Front half of a toy robot's right leg, shaped as thigh, knee and boot. Datum: the hip axis, x outward from the body, y up, z forward from the seam, leg standing.
- The hip end turns in a slot 6.8 mm deep from the seam, through 80 degrees. The thigh swings up into a pocket in the body, 12.9 mm deep from the seam.
- A gear lies in the hip end. Its flange is 18.5 mm across with its face at z = 5. It has three ramped notches, 3.04 mm wide and 0.95 mm deep, one of them straight down, and a 14.6 mm collar that passes forward. A 15 N spring presses it forward. It drives the leg, and must ride out at about 0.23 N m.
- The rear half has 4.8 mm sockets, with floors at z = -3, at (1, -12.2), (10, -15), (-2.6, -19.6) and (27, -49.5). A 2.3 × 8 mm tapping screw comes through each, its head seated at z = -4.3. The rear half's hook, 5 mm wide, has its outer face 9.55 mm from the hip axis and a barb of 0.6 mm beyond it. It catches at z = 1.3, 66 degrees above the x axis.
- A heel roller turns on a 2 × 26 mm pin at (2.2, -47.5). It is 20 mm across, 26 mm long overall, and its hub ends at z = 9.
- Each heel carries 2 N.
- 200,000 a year.

The spring tries to open the leg at the hip, and the gear turns it there, so most of the detail is in that drum. It is 22.4 mm across and 6.5 mm deep, 0.3 mm less than its slot. Three dogs, 3 mm wide and 0.8 mm high, stand on the inside of its face. Their ramps of 40 degrees let the gear climb out when a child holds the leg. At 0.23 N m each dog takes 230 / (3 × 8.4) = 9 N.

Four bosses take the screws from behind. None of them can stand beyond the gear, so a window in the drum's rim takes the rear half's hook. Its sill is at z = 1.15, which leaves the hook 0.15 mm to latch.

The axle ends in a blind hole 4.1 mm deep, so the pin is trapped when the leg closes. Its boss stops 0.2 mm from the roller's hub.

The half shell is injection moulded in ABS with walls of 1.5 mm, and up to 2 mm beside the roller. Under the shin guard the wall is about 2.5 mm. At the ankle the disc is 1.1 mm thick, its domed middle 3 mm, and the groove round it only 0.9 mm.

The part in FreeCAD (millimetres):

```python
"""Right leg front. It is drawn as the left one, with x outward, and mirrored at the end: in the result, outward is -x."""

import math
import FreeCAD as App
import Part
from FreeCAD import Vector

WALL = 1.5
DRAFT, SKIN_DRAFT, SHUT_OFF = 0.6, 1.5, 4  # degrees; the last where steel shuts on steel
PLAY = 0.2
GROOVE_W = 0.9
FAR = 45  # beyond every shell's skin
PILOT = 1.8
BOSS_D = 4.6
SEAM_JOINT = -3  # where a front boss meets its rear well
PILOT_MOST, NOSE = 18, 0.4  # the deepest pilot, and the lead-in on a boss's tip


class Form:
    def __init__(self, rim, crown, depth, full=None):
        self.rim, self.crown, self.depth, self.full = rim, crown, depth, full


def oblong(x0, x1, y0, y1, r=0):
    return [(x0, y0, r), (x1, y0, r), (x1, y1, r), (x0, y1, r)]


DRUM_R = 11.2
DRUM_DEPTH = 6.5
THIGH = Form([(-11.3, -12.8, 1.2), (-9.4, -21.5, 20), (-6.6, -26.2, 1.2), (15, -19.3, 1.2), (16.1, -7.6, 1.6), (3.5, -13.3, 14)], [6.2, 6.2, 0.9, 6.6, 1, 1], 12.2)
TONGUE = Form([(-7.6, -17, 1), (10.5, -16, 1), (9.5, -2, 1), (-7.2, -2, 1)], [1.2] * 4, 6.1)
KNEE = Form([(-4, -21.6, 1), (-6.4, -32, 1), (15.6, -25, 1), (13, -16.2, 1)], [5.4, 1, 5.4, 1], 11)
BOOT = Form([(-6.3, -28.7, 1.4), (-5, -39.6, 8), (-7.7, -57.2, 10), (10, -57.2, 0.6), (21.2, -40.6, 1), (26.9, -38.2, 1.2), (16.2, -21.9, 1.4)], [2.6, 1.5, 1.2, 0.8, 0.8, 6.5, 2.6], 15.3)
SHIN_GUARD = Form([(20.4, -36, 0.8), (27.6, -37.4, 1), (22, -29, 30), (17.2, -22.8, 0.8), (13.2, -26.8, 0.8)], [0.8, 1.6, 1.6, 0.8, 0.8], 7.6)
TOE = Form([(5, -57, 1), (39.9, -56.5, 2.2), (39.5, -44.4, 6), (26.4, -38.2, 10), (6, -36.6, 1)], [1.2, 14, 6.5, 6.5, 1], 14.1, [0.9, 0.68, 0.62, 0.72, 0.8])
HEEL_OPENING = oblong(-12, 9.4, -62, -38.4)
ANKLE, ANKLE_R, ANKLE_Z, ANKLE_CAP_R, ANKLE_CAP_H = (13.3, -42.8), 9, 14.4, 4.3, 1.9
LEG_SCREWS = [(1, -12.2), (10, -15), (-2.6, -19.6), (27, -49.5)]  # from behind
HEEL = (2.2, -47.5)
TYRE_D = 20
ROLLER_HUB = 9
AXLE_D, AXLE_L, AXLE_SPARE, CHEEK_Z = 2, 26, 0.6, 13.3  # the pockets take an ISO 2338 pin at its longest
TONGUE_ROOM = Form([(-7.6, -22, 1), (10.5, -21, 1), *TONGUE.rim[2:]], TONGUE.crown, TONGUE.depth)
KNEE_ROOM = Form([(-3.6, -17.5, 1), (-4.9, -36, 1), (16.8, -29, 1), (12.2, -13.4, 1)], KNEE.crown, KNEE.depth)
BOOT_ROOM = Form([*BOOT.rim[:4], (24.8, -35.1, 2), BOOT.rim[6]], [*BOOT.crown[:4], *BOOT.crown[5:]], CHEEK_Z + WALL)  # thicker, for the ankle's recess
DOGS, DOG_W, DOG_H, DOG_RAMP, DOG_R = 3, 3, 0.8, 40, (7.6, 9.25)
HIP_FLANGE_Z = (DRUM_DEPTH - WALL - 1.8, DRUM_DEPTH - WALL)
HIP_COLLAR_D = 14.6
HOOK_ANGLE = 66
HOOK_W = 5
HOOK_R = (8.5, 9.55)
HOOK_Z = (1.3, 2.3)
HOOK_ROOM = 0.15  # between its barb and the window's sill, with the halves seated

O = (0, 0)
ORIGIN, X_AXIS, Z_AXIS = Vector(0, 0, 0), Vector(1, 0, 0), Vector(0, 0, 1)


def moved_in(points, by):
    """A polygon with each edge moved inward."""
    n, out = len(points), []
    by = by if isinstance(by, list) else [by] * n
    ways = [(Vector(*points[(k + 1) % n][:2]) - Vector(*points[k][:2])).normalize() for k in range(n)]
    for k, p in enumerate(points):
        a, b, turn = ways[k - 1], ways[k], ways[k - 1].cross(ways[k]).z
        shift = (b * by[k - 1] - a * by[k]) * (1 / turn)
        out.append((p[0] + shift.x, p[1] + shift.y, *(r and max(r - math.copysign(1, turn) * (by[k - 1] + by[k]) / 2, 0.3) for r in p[2:])))
    return out


def corners(points):
    """For each rounded corner: the shares of the edges before and after that it takes, and its arc's weight."""
    n, spots = len(points), [Vector(*p[:2]) for p in points]
    edges = [spots[(k + 1) % n] - spots[k] for k in range(n)]
    turns = [edges[k - 1].getAngle(edges[k]) for k in range(n)]
    want = [points[k][2] * math.tan(turns[k] / 2) if points[k][2:] else 0 for k in range(n)]
    room = [min(1, 0.94 * edges[k].Length / (want[k] + want[(k + 1) % n] or 1e-6)) for k in range(n)]
    take = [want[k] * min(room[k - 1], room[k]) for k in range(n)]
    return [(take[k] / edges[k - 1].Length, take[k] / edges[k].Length, math.cos(turns[k] / 2)) for k in range(n)]


def outline(points, z=0):
    """A closed wire through (x, y, corner radius)."""
    n, spots, edges = len(points), [Vector(p[0], p[1], z) for p in points], []
    shares = corners(points)
    ends = [(v + (spots[k - 1] - v) * a, v + (spots[(k + 1) % n] - v) * b) for k, (v, (a, b, _)) in enumerate(zip(spots, shares))]
    for k, (a, b) in enumerate(ends):
        if (a - b).Length > 1e-6:
            weight = shares[k][2]
            middle = (a + b + spots[k] * (2 * weight)) * (1 / (2 + 2 * weight))
            edges.append(Part.Arc(a, middle, b).toShape())
        edges.append(Part.makeLine(b, ends[(k + 1) % n][0]))
    return Part.Wire(edges)


def bezier_face(rows, weights):
    surface = Part.BezierSurface()
    surface.increase(len(rows) - 1, len(weights) - 1)
    for i, row in enumerate(rows, 1):
        for j, (pole, weight) in enumerate(zip(row, weights), 1):
            surface.setPole(i, j, pole, weight)
    return surface.toShape()


def bezier_edge(poles, weight):
    curve = Part.BezierCurve()
    curve.setPoles(poles)
    curve.setWeight(2, weight)
    return curve.toShape()


def pillow(form, wall=0.0):
    """The solid under a sculpted skin, which leaves the parting with its draft and rounds over into the crown. With wall: the room inside."""
    n, rim, depth = len(form.rim), moved_in(form.rim, wall), form.depth - wall
    crown = moved_in(form.rim, list(form.crown))

    def middle(ring, k):
        return (Vector(*ring[k][:2]) + Vector(*ring[(k + 1) % n][:2])) * 0.5

    reach = []
    for k in range(n):
        along = (Vector(*form.rim[k][:2]) - middle(form.rim, k)).normalize()
        reach.append((middle(form.rim, k) - middle(crown, k)).dot(along.cross(Vector(0, 0, -1))))
    crown = moved_in(crown, [wall * max(0, min(1, 1.25 - abs(r) / 6)) for r in reach])
    full = form.full or [1 - 0.45 * min(1, (abs(reach[k - 1]) + abs(reach[k])) / 2 / form.depth) for k in range(n)]
    rows = [[], [], [], []]
    for p, leaning, top, k in zip(rim, moved_in(rim, 1), crown, full):
        foot, top = Vector(*p[:2]), Vector(*top[:2])
        flank = foot + (Vector(*leaning[:2]) - foot) * (math.tan(math.radians(SKIN_DRAFT)) * k * depth)
        for row, spot, level in zip(rows, (foot, flank, top + (flank - top) * k, top), (0, k * depth, depth, depth)):
            row.append(spot + Vector(0, 0, level))
    shares, faces, ends = corners(rim), [], ([], [])

    def before(row, k):
        return row[k] + (row[k - 1] - row[k]) * shares[k][0]

    def after(row, k):
        return row[k] + (row[(k + 1) % n] - row[k]) * shares[k][1]

    for k in range(n):
        bend = [[before(row, k), row[k], after(row, k)] for row in rows]
        run = [[after(row, k), before(row, (k + 1) % n)] for row in rows]
        faces += [bezier_face(bend, [1, shares[k][2], 1]), bezier_face(run, [1, 1])]
        for edges, level in zip(ends, (0, 3)):
            edges += [bezier_edge(bend[level], shares[k][2]), Part.makeLine(*run[level])]
    faces += [Part.Face(Part.Wire(edges)) for edges in ends]
    return Part.Solid(Part.Shell(faces))


def taper(length, draft=DRAFT):
    return abs(length) * math.tan(math.radians(draft))


def post(at, root, tip, d, draft=DRAFT):
    """A boss or a core pin along z, d across at its tip."""
    base, way, length = Vector(*at, tip), Vector(0, 0, root - tip), abs(root - tip)
    if draft:
        return Part.makeCone(d / 2, d / 2 + taper(length, draft), length, base, way)
    return Part.makeCylinder(d / 2, length, base, way)


def hole(at, z0, z1, d):
    return post(at, z0, z1, d, 0)


def pilot(at, mouth, end, d=PILOT):
    return post(at, mouth, end, d - 2 * taper(mouth - end, 0.5), 0.5)


def block(points, root, tip, by=None):
    """A rib or a pocket along z: points at its root, and each edge moved in at its tip by the draft, or as given."""
    return Part.makeLoft([outline(points, root), outline(moved_in(points, taper(tip - root) if by is None else by), tip)], True, True)


def blade(points, root, tip):
    """A gap whose core shuts on the cavity, with points at its tip."""
    return block(points, tip, root, -taper(tip - root, SHUT_OFF))


def united(first, *others):
    return first.fuse(list(others)).removeSplitter()


def height(room, at):
    """How far a room reaches from the parting there."""
    line = Part.makeLine(Vector(*at, 0), Vector(*at, FAR))
    return max(v.Z for v in room.common(line).Vertexes)


def turned(points):
    """A solid of revolution about z, from (radius, z, corner radius)."""
    return Part.Face(outline(points)).rotated(ORIGIN, X_AXIS, 90).revolve(ORIGIN, Z_AXIS, 360)


def nosed(at, root, tip, d):
    """A boss with a lead-in on its tip."""
    shoulder = tip + math.copysign(NOSE, root - tip)
    return turned([(0, tip), (d / 2 - NOSE, tip), (d / 2 + taper(NOSE), shoulder), (d / 2 + taper(root - tip), root), (0, root)]).translated(Vector(*at, 0))


def bosses(places, joint=SEAM_JOINT):
    return [nosed(p, FAR, joint, BOSS_D) for p in places]


def boss_tips(places, joint=SEAM_JOINT):
    return [nosed(p, 0, joint, BOSS_D) for p in places]


def pilots(places, room, joint=SEAM_JOINT):
    return [pilot(p, joint, min(height(room, p) - 0.8, joint + PILOT_MOST)) for p in places]


def lead_in(at, z, way, d):
    """A chamfer in a bore's mouth; way points out of it."""
    return Part.makeCone(d / 2 + 0.3, d / 2 - 0.1, 0.4, Vector(*at, z), Vector(0, 0, -way))


def leg_skin(inset):
    forms = (TONGUE_ROOM, KNEE_ROOM, BOOT_ROOM) if inset else (TONGUE, KNEE, BOOT)
    r, depth = DRUM_R - inset, DRUM_DEPTH - inset
    drum = turned([(0, 0), (r, 0), (r - taper(depth, SKIN_DRAFT), depth, max(1 - inset, 0)), (0, depth)])
    return united(drum, *(pillow(form, inset) for form in (THIGH, *forms, TOE)))


def heel_notch():
    return united(post(HEEL, 0, CHEEK_Z, TYRE_D + 1), block(HEEL_OPENING, 0, CHEEK_Z, taper(CHEEK_Z, SHUT_OFF)))


def leg_half(room, inside):
    cap_r = (ANKLE_CAP_R**2 + ANKLE_CAP_H**2) / (2 * ANKLE_CAP_H)
    cap = Part.makeSphere(cap_r, Vector(*ANKLE, ANKLE_Z + ANKLE_CAP_H - cap_r), Z_AXIS, 40, 90, 360)
    part = united(leg_skin(0), pillow(SHIN_GUARD))
    part = part.cut(hole(ANKLE, TOE.depth + 0.1, FAR, 2 * ANKLE_R))
    part = united(part, post(ANKLE, 5, ANKLE_Z, 2 * ANKLE_R - 2 * GROOVE_W), cap)
    part = part.cut(united(room, heel_notch()).cut(inside))
    part = united(part, post(HEEL, CHEEK_Z, ROLLER_HUB + PLAY, BOSS_D, SKIN_DRAFT))
    return part.cut([post(HEEL, 0, (AXLE_L + AXLE_SPARE) / 2, AXLE_D + 0.03), lead_in(HEEL, ROLLER_HUB + PLAY, -1, AXLE_D)])


def dogs(radii, width, high):
    """The ramped dogs in the leg's drum, or their notches in the hip gear; they fit one way only within the leg's swing."""
    run = high / math.tan(math.radians(DOG_RAMP))
    dog = block(oblong(*radii, -width / 2, width / 2), HIP_FLANGE_Z[1], HIP_FLANGE_Z[1] - high, [run, 0.05, run, 0.05])
    return [dog.rotated(ORIGIN, Z_AXIS, 270 + 360 * k / DOGS) for k in range(DOGS)]


def hook_gap():
    """The hook's window in the drum's front half; it is open to the drum's face."""
    face, sill = DRUM_DEPTH + 1, HOOK_Z[0] - HOOK_ROOM
    r, aside, lean = HOOK_R[1], 0.3, taper(face - sill, SHUT_OFF)
    width = HOOK_W + 2 * aside
    ring = turned([(r, sill), (DRUM_R + 2, sill), (DRUM_R + 2, face), (r - lean, face)])
    return ring.common(blade(oblong(0, FAR, -width / 2, width / 2), face, sill)).rotated(ORIGIN, Z_AXIS, HOOK_ANGLE)


def make_left_leg_front():
    room = leg_skin(WALL)
    part = leg_half(room, bosses(LEG_SCREWS))
    part = united(part, *boss_tips(LEG_SCREWS), *dogs((DOG_R[0], DRUM_R - WALL + 0.3), DOG_W, DOG_H))
    part = part.cut([hole(O, HIP_FLANGE_Z[1], DRUM_DEPTH, HIP_COLLAR_D + PLAY), hook_gap(), *pilots(LEG_SCREWS, room)])
    return part.removeSplitter()


part = make_left_leg_front()

result = part.mirror(ORIGIN, X_AXIS)
Part.show(result)
```
